A robot's forearm is driven by a crank at the shoulder. When the encoder has lost its count, a fitter sets the crank to a mark by eye. This piece carries the fixed mark.

- Datum: the shoulder axis and the arm's middle plane.
- The crank turns between 63 and 83 from the middle plane. Its tip has a small notch, at radius 241.
- At zero the tip points to the rear, 25° below the horizontal: 218 behind the axis and 102 below it.
- The piece is fixed to the inner face of a steel side plate, 155 from the middle plane.
- The fitter looks from behind.
- One motor turn moves the crank by 3°; the mark must show which turn it is.
- Knocks from tools; dust; paint.
- 100 a year.

The mark has to stand out from the side plate to just beside the crank. A block 65 mm long, welded to the plate at 155, ends 90 mm from the middle plane and so clears the crank by 7. That is close enough to sight across without much parallax.

A thin bracket would reach as far but could be bent by a knock, and then it would show a false zero. So it is solid 35 × 30 flat bar in S235, sawn to length. It bears no load, and mild steel welds easily.

The tick is milled across the rear face, where the fitter looks, 4 mm above the block's middle. It is 1.5 mm wide and 0.5 deep, so paint doesn't hide it. At radius 241 its width is 0.36° of crank, while one motor turn is about 12.5 mm along the arc, so the turns can't be confused.

The model, in build123d:

```python
"""Zero block. The crank's zero: with the forearm at its highest, the notch in the crank's tip lines up with the tick.

The origin is the middle of the welded end, on the side plate's inner face: 204 behind the shoulder axis, 106 below it
and 155 from the middle plane. x points to the rear, y up, and z toward the crank.
"""

from math import cos, radians, sin
from build123d import *

SHOULDER = (-252, 580)                  # the shoulder axis: from the robot's upright turning axis (rearward is positive), and above the floor
CRANK_LENGTH = 205                      # from the shoulder axis to the crank's pin; the tip is CRANK_END further out
FORE_UP = 25


def polar(r, angle, at=(0, 0)):
    return at[0] + r * cos(radians(angle)), at[1] + r * sin(radians(angle))


TICK = (1.5, 0.5)
ZERO_BLOCK, ZERO_BLOCK_AT = (35, 30, 65), (-48, 474)
CRANK_END = 36
ZERO_BLOCK_TICK = polar(CRANK_LENGTH + CRANK_END, -FORE_UP, SHOULDER)[1] - ZERO_BLOCK_AT[1]

with BuildPart() as block:
    Box(*ZERO_BLOCK, align=(Align.CENTER, Align.CENTER, Align.MIN))
    with Locations((ZERO_BLOCK[0] / 2, ZERO_BLOCK_TICK, ZERO_BLOCK[2] / 2)):
        Box(2 * TICK[1], TICK[0], ZERO_BLOCK[2], mode=Mode.SUBTRACT)

result = block.part
```
